- Insulates the winding from the iron in one slot of a servo motor's stator. Twelve per motor, 144,000 a year.
- Slot, measured from the shaft axis: from 22 to 33 mm radius, 6.1 mm wide at the inside and 12 at the outside, corners R0.8. Its mouth toward the bore is 2.5 mm wide.
- The iron is 79.8 mm long. A plastic plate 3 mm thick lies on each end, with a matching opening for the liner.
- A winding needle enters through the mouth. Afterwards a flat wedge is slid in lengthwise to close the slot, and resin is poured in.
- 600 V drive link; winding up to 155 °C.
- Every tenth of a millimetre costs copper.

Creased film would be thinner, but folding 144,000 pieces one by one is dear. The slot has the same section all along, so the liner is an extruded PPSU channel, sawn to length. PPSU keeps its shape at winding temperature.

The wall is 0.5 mm, the thinnest we can get from the die. With 0.08 mm of play the channel slides into the slot from the end.

It covers the floor and both flanks, and turns in behind each tooth tip as a lip. The lips leave a gap of 2.7 mm, against 2.5 in the iron, so the needle meets steel before it can catch the plastic. They also give the wedge something to bear on.

At 85.4 mm the liner stands 2.8 mm out of the iron at each end. It ends 0.2 mm inside the plates, so there is no bare corner where the wire turns.

CAD program (OpenSCAD, mm):

```openscad
// Slot liner.

$fn = 96;

SLOTS = 12;
SHEET = 0.35;       // thin low-loss sheet: the field turns 400 times a second
SHEETS = 228;
STACK = SHEET * SHEETS;
TOOTH_W = 5.5;
SLOT_IN = 22;
SLOT_OUT = 33;
SLOT_R = 0.8;
SLOT_PITCH = 360 / SLOTS;
LINER_T = 0.5;      // a thin extruded profile in place of creased film
LINER_MOUTH = 2.7;
LINER_PLAY = 0.08;
LINER_PROUD = 2.8;
LINER_L = STACK + 2 * LINER_PROUD;

function slot_half_width(at) =
    at * tan(SLOT_PITCH / 2) - TOOTH_W / 2 / cos(SLOT_PITCH / 2);

// One winding slot on the x axis, between two parallel-sided teeth.
module slot_outline(inset = 0) {
    offset(r = SLOT_R - inset)
        offset(delta = -SLOT_R)
            polygon([
                [SLOT_IN, -slot_half_width(SLOT_IN)],
                [SLOT_OUT, -slot_half_width(SLOT_OUT)],
                [SLOT_OUT, slot_half_width(SLOT_OUT)],
                [SLOT_IN, slot_half_width(SLOT_IN)]
            ]);
}

// A channel that lies on the slot's floor and flanks, with a lip behind each tooth tip.
module liner_section() {
    difference() {
        slot_outline(LINER_PLAY);
        slot_outline(LINER_PLAY + LINER_T);
        translate([SLOT_IN, 0])
            square([2, LINER_MOUTH], center = true);
    }
}

linear_extrude(height = LINER_L)
    liner_section();
```
